At the free end of a linear actuator this piece hides a bearing block and a strip clamp from dust and knocks. From the body's end face, centre-line and foot, the block is 27 mm long, 62 mm wide and 39 mm high, and the clamp's screw heads reach 42.8 mm. Three screw heads, 5.5 mm across and 3 mm high, stand on the block's outer face at -21, 0 and 21 mm across, 3.5 mm up, while M3 x 35 screws through the block at ±21 mm, 11.5 mm up, are free to hold the cover. The body is 72 mm wide, the surface under it is level with its foot, and there is room for 36 mm beyond the body; 60 are needed a year.

The cover is a shell of four walls, open below and toward the body. At 60 a year it is milled from 6061-T6, first hollowed from the inside, then finished from outside.

It seats on the block's outer face, 27 mm out. Its rim stays 0.3 mm off the body, so the two never fight over the seat. It also stands 0.5 mm above the surface below.

Side walls are 3 mm and the roof 2 mm. The inside height of 43 mm just clears the clamp's screws, with an outside height of 45 mm.

The end wall is 5 mm. Counterbores 3.2 mm deep sink the two M3 heads and leave 1.8 mm under them. Three notches, 7 mm wide and open at the bottom, let the block's own screw heads sit within the wall. An 0.8 mm chamfer breaks the outer edges.

The model, in CadQuery:

```python
"""End cover."""

import cadquery as cq

HALF = 36
BLOCK_H = 45
EDGE = 2.5
LIFT = 0.5  # the end blocks stand clear of what the body rests on
IDLER_L = 27
COVER_L = 32
COVER_GAP = 0.3
COVER_CHAMFER = 0.8
COVER_SCREWS, IDLER_SCREWS = [(-21, 11.5), (21, 11.5)], [(-21, 3.5), (0, 3.5), (21, 3.5)]
CLEAR = {3: 3.4}
HEAD = {3: 6}


def both_sides(half):
    return [*half, *[(-a, b) for a, b in half[::-1]]]


def block_section():
    return both_sides([(HALF, LIFT), (HALF, BLOCK_H - EDGE), (HALF - EDGE, BLOCK_H)])


def make_end_cover():
    wall, roof, notch = 3, 2, 7
    body = (
        cq.Workplane("YZ", origin=(COVER_GAP, 0, 0))
        .polyline(block_section())
        .close()
        .extrude(COVER_L - COVER_GAP)
        .faces(">X")
        .edges()
        .chamfer(COVER_CHAMFER)
    )
    pocket = (
        cq.Workplane("YZ")
        .rect(2 * (HALF - wall), 2 * (BLOCK_H - roof))
        .extrude(IDLER_L)
        .edges("|X")
        .fillet(4.5)
    )
    notches = (
        cq.Workplane("YZ")
        .pushPoints([(y, 0) for y, _ in IDLER_SCREWS])
        .slot2D(2 * IDLER_SCREWS[0][1] + notch, notch, 90)
        .extrude(COVER_L)
    )
    return (
        body.cut(pocket)
        .cut(notches)
        .copyWorkplane(cq.Workplane("YZ", origin=(COVER_L, 0, 0)))
        .pushPoints(COVER_SCREWS)
        .cboreHole(CLEAR[3], HEAD[3], 3.2, depth=COVER_L - IDLER_L)
    )


result = make_end_cover()
```
